Two of these grip raw bar in a machine-tending robot: flat bar 40 mm wide and 30 deep, held across its width.

Datum: centre of the jaw's mounting face with the gripper open; x away from the gripper's middle, z toward the work.
- Jaw: 26 mm square, M4 threads at x 4, y ±8. It stands 28 mm from the middle and closes by up to 8 mm.
- A bought serrated pad, 12 mm wide and 3 high, on an M4 stud, touches the bar. Open, it should clear the bar by about 2 mm.
- The bar needs a stop in z, so that it enters the vice at a known depth.
- The tip must end at z 44, level with a neighbouring gripper.
- Nothing may lie more than 55 mm from the gripper's middle.
- Force: 165 N a finger. Coolant; 4,000 a year.

The bar is wider than the jaws' spacing suggests, so the finger is stepped. Its gripping face lies at x −3. With the 3 mm pad that is 22 mm from the middle, 2 mm clear of the bar.

Below the face a step at z 22 stops the bar. Its inner corner has a 6.5 mm round, on which a square bar edge comes to rest about 1 mm above the step. The block under the step runs in to x −19 and still leaves 1 mm to the middle at full stroke.

Two M4 screws sit on a 10 mm foot, reached through 8 mm bores from the tip. The pad's thread passes between those bores. At the step the bending is 165 x 13 = 2.1 Nm on 14 x 22 mm of metal, about 2 MPa.

7075-T6 keeps the moving mass low. The finger is milled from a block in four set-ups, then anodised against coolant.

The model, in CadQuery:

```python
"""Large finger."""

import cadquery as cq

PITCH = 0.7  # M4
CLEAR = 4.5
FINGER_FOOT = 10
FINGER_STEP = 22
WORK_ROOM, GRIP_PAD = 2, (12, 3)  # open, the serrated pads stand so far off the work

wide, thick, long = 38, 30, 44
jaw_at, work = 28, 40
screws = [(4, 8), (4, -8)]
pad_m, pad_deep = 4, 13

half = wide / 2
face = work / 2 + WORK_ROOM + GRIP_PAD[1] - jaw_at
corner = (face, long - FINGER_STEP)
inner_edge = cq.Vector(corner[0], 0, corner[1])

# Set back to the work's width, by a step
part = (
    cq.Workplane("XZ")
    .polyline([
        (-half, 0),
        (half, 0),
        (half, 0.5 * long),
        (half - 0.2 * half, long),
        (face, long),
        corner,
        (-half, corner[1]),
    ])
    .close()
    .extrude(thick / 2, both=True)
)
part = part.edges("|Y").filter(lambda e: (e.Center() - inner_edge).Length > 1).fillet(1)
part = part.edges(cq.selectors.NearestToPointSelector(inner_edge.toTuple())).fillet(6.5)

# counterbores and screws
part = (
    part.faces(">Z")
    .workplane(origin=(0, 0, long))
    .pushPoints(screws)
    .cboreHole(CLEAR, 8, long - FINGER_FOOT)
)

# pad
pad_seat = cq.Workplane("YZ", origin=(face, 0, long - 9))
thread = pad_seat.circle(pad_m / 2).extrude(pad_deep)
core = pad_seat.circle((pad_m - PITCH) / 2).extrude(pad_deep + 2 * PITCH)

result = part.cut(thread).cut(core)
```
